We need a gear for the charging drive of a breaker mechanism. A gear motor winds the closing spring through it. When somebody cranks by hand instead, a sprag clutch inside the gear lets the shaft run on while the gear stands still.

Datum is the shaft's axis and the clutch's front face. The clutch is 47 mm outside and reaches 14 mm back from that face. The motor's pinion stands 54.75 mm from the axis: 26 teeth, module 1.5, 20 degrees. Its teeth run from 3 mm in front of the datum face to 9 mm behind it. A flywheel turns 0.5 mm in front of the face and overlaps the gear. Behind the flywheel the closing spring, 34 mm outside, swings past the gear as it is wound. Its axis lies 21 mm behind the datum face; at 9 mm behind that face, the spring's end comes within 36.48 mm of the shaft's axis.

The pinion gives 10 N m at 30 rpm for about 8 s per charge. Indoors, greased, 2,000 operations. Quantity: 2,000 a year.

The centre distance settles the teeth: 2 × 54.75 / 1.5 − 26 = 47. That turns 10 N m into 18 N m at 16.6 rpm.

The flywheel leaves no room in front and the pinion ends 9 mm back, so the gear is 9 mm wide and flush with the clutch's front face. The tooth force is 10 N m / 19.5 mm = 513 N, and the root sees about 513 / (7.5 × 1.5 × 0.4) = 114 MPa, counting only the width that the chamfer on the tips leaves. 42CrMo4, turned, hobbed and blackened, carries that easily.

The clutch serves as the hub, so the part is only a toothed ring. Its 46.97 mm bore is pressed over the clutch with 0.03 mm of interference and has to pass 18 N m / 23.5 mm = 0.77 kN. A 1 mm long lead-in at the rear guides the clutch in. Between bore and tooth roots 9.9 mm of steel remain. Each tooth is 0.1 mm thinner than nominal, for backlash.

With full tips the gear would foul the closing spring: they stand 36.75 mm from the axis, and at the rear face the spring's end comes 0.27 mm nearer than that. So the tips have a 1.5 mm × 45° chamfer at the rear, turned before hobbing. That leaves 1.23 mm radially; the spring's flank slopes like the chamfer there, so the true gap is 1.23 × cos 45° = 0.87 mm.

The part in CadQuery (millimetres):

```python
"""Motor wheel. z = 0 is its rear face, 9 mm behind the datum face; z points to the front."""

import math
import cadquery as cq


def polar(r, angle):
    return r * math.cos(math.radians(angle)), r * math.sin(math.radians(angle))


MOTOR_MODULE = 1.5
WHEEL_TEETH = 47
BACKLASH = 0.1
CLUTCH = (20, 47, 14)
TIGHT = 0.03
WHEEL_W = 9


def lead_in(d, face, depth, edge=0.3):
    """Cutter for the chamfer at the mouth of a bore on z, which runs from that face the way of depth."""
    return (
        cq.Workplane("XZ")
        .polyline([(0, face), (d / 2 + edge, face), (d / 2, face + depth), (0, face + depth)])
        .close()
        .revolve(360, (0, 0, 0), (0, 1, 0))
    )


def bevel(d, face, length, edge):
    """Cutter for the chamfer on a diameter round z, which runs from that face the way of length."""
    return (
        cq.Workplane("XZ")
        .polyline([(d / 2 - edge, face), (d / 2 + edge, face), (d / 2 + edge, face + 2 * length)])
        .close()
        .revolve(360, (0, 0, 0), (0, 1, 0))
    )


def teeth(module, count):
    """Outline of involute spur teeth, 20 degrees, with the root outside the base circle; the first tooth stands on +x."""
    pitch = module * count / 2
    base, tip, root = pitch * math.cos(math.radians(20)), pitch + module, pitch - 1.25 * module
    involute = lambda r: math.tan(math.acos(base / r)) - math.acos(base / r)
    half = lambda r: math.degrees((math.pi * module / 2 - BACKLASH) / (2 * pitch) + involute(pitch) - involute(r))
    radii = [root + (tip - root) * (k / 4) ** 1.5 for k in range(5)]
    step = 360 / count
    outline = cq.Workplane("XY").moveTo(*polar(root, -half(root)))
    for k in range(count):
        rising = [polar(r, k * step - half(r)) for r in radii]
        falling = [polar(r, k * step + half(r)) for r in reversed(radii)]
        outline = (
            outline.spline(rising[1:], includeCurrent=True)
            .threePointArc(polar(tip, k * step), falling[0])
            .spline(falling[1:], includeCurrent=True)
            .threePointArc(polar(root, (k + 0.5) * step), polar(root, (k + 1) * step - half(root)))
        )
    return outline.close()


gear = (
    teeth(MOTOR_MODULE, WHEEL_TEETH)
    .moveTo(0, 0)
    .circle((CLUTCH[1] - TIGHT) / 2)  # sprag clutch 20 x 47 x 14
    .extrude(WHEEL_W)
    .cut(lead_in(CLUTCH[1] - TIGHT, 0, 1))
    .cut(bevel(MOTOR_MODULE * (WHEEL_TEETH + 2), 0, 1.5, 1.5))  # the tips clear the closing spring
)

result = gear
```
